When a load-break switch opens, its contact blades snap through 60° and must stop without striking the case. A pad behind each end of every blade pair catches them; with 18 in the product, 9,000 are made a year.

Position in mm from the crossbar's axis, y along the closed blades, z towards the case floor:

- Open blades: two, 4 or 5 thick and 5.2 apart, lie at 60° to y. Their back edges run 7 behind the centreline, and their ends are 29 from the axis.
- Case: floor at z = 34.5. A rib 16 wide, up to z = 17.5, has its face at y = −6. A lip 3 high faces it at y = 9.2.
- Crossbar: 32 across, turning.
- Blow: the drive spring releases up to 4.4 J, shared by six pads.
- Overrun: 2.5 at most, at the pad's middle.
- At rest the blades should not rattle.

Each pad takes 4.4 / 6 = 0.73 J. Stopping that in 2.5 mm needs a mean force near 300 N, or about 3 MPa under 12 mm of two 4 mm blades. Polyurethane of 80 Shore A suits such repeated blows, and compression moulding makes the block in one piece.

The working face slopes 30° from z, parallel to the open blades' back edges, so they land along their length and not on a corner. It stands 0.2 mm into their resting place, and the drive spring keeps them pressed on it. Behind the middle of the face lie about 13 mm of rubber, so the full overrun squeezes it there by a fifth.

The back is flat against the rib and the foot flat on the floor, with the lip holding the toe. Glue on back and foot keeps the pad from lifting or sliding sideways when the blades leave it. The top ends at z = 17.5, 1.5 mm clear of the crossbar. At 16 mm wide it covers the thicker pair, 15.2 mm. Edges in its outline are rounded by 0.5 mm.

CAD program (FreeCAD, mm):

```python
"""Blade buffer."""

import math
import FreeCAD as App
import Part
from FreeCAD import Vector

FINE_BLEND = 0.5
SPLIT = 37.5
FLOOR_T = 3
BLADE_W = 14
BUFFER_BACK = 6
BUFFER_TIP = 17.5
BUFFER_LIP = 3
BLADE_BUFFER_W = 16
BUFFER_SET = 0.2  # the drive spring presses so far into a buffer
CROSSBAR_SWING = 60


def blade_back(out):
    """Where the back of an open blade lies on its buffer: x from the crossbar's axis, at y = out."""
    swing = math.radians(CROSSBAR_SWING)
    return (out * math.cos(swing) - BLADE_W / 2 + BUFFER_SET) / math.sin(swing)


BUFFER_HEEL = SPLIT - FLOOR_T - BUFFER_LIP - 2


def make_blade_buffer():
    """From the crossbar's axis, x is the brief's y and y is the brief's z; it stands on the case's floor against a rib."""
    floor, heel = SPLIT - FLOOR_T, blade_back(BUFFER_HEEL)
    corners = [(-BUFFER_BACK, floor), (-BUFFER_BACK, BUFFER_TIP), (blade_back(BUFFER_TIP), BUFFER_TIP), (heel, BUFFER_HEEL), (heel, floor)]
    points = [Vector(x, y, -BLADE_BUFFER_W / 2) for x, y in corners]
    profile = Part.Face(Part.makePolygon(points + points[:1]))
    part = profile.extrude(Vector(0, 0, BLADE_BUFFER_W))
    upright = [e for e in part.Edges if e.BoundBox.ZLength > BLADE_BUFFER_W / 2]
    return part.makeFillet(FINE_BLEND, upright)


result = make_blade_buffer()
Part.show(result)
```
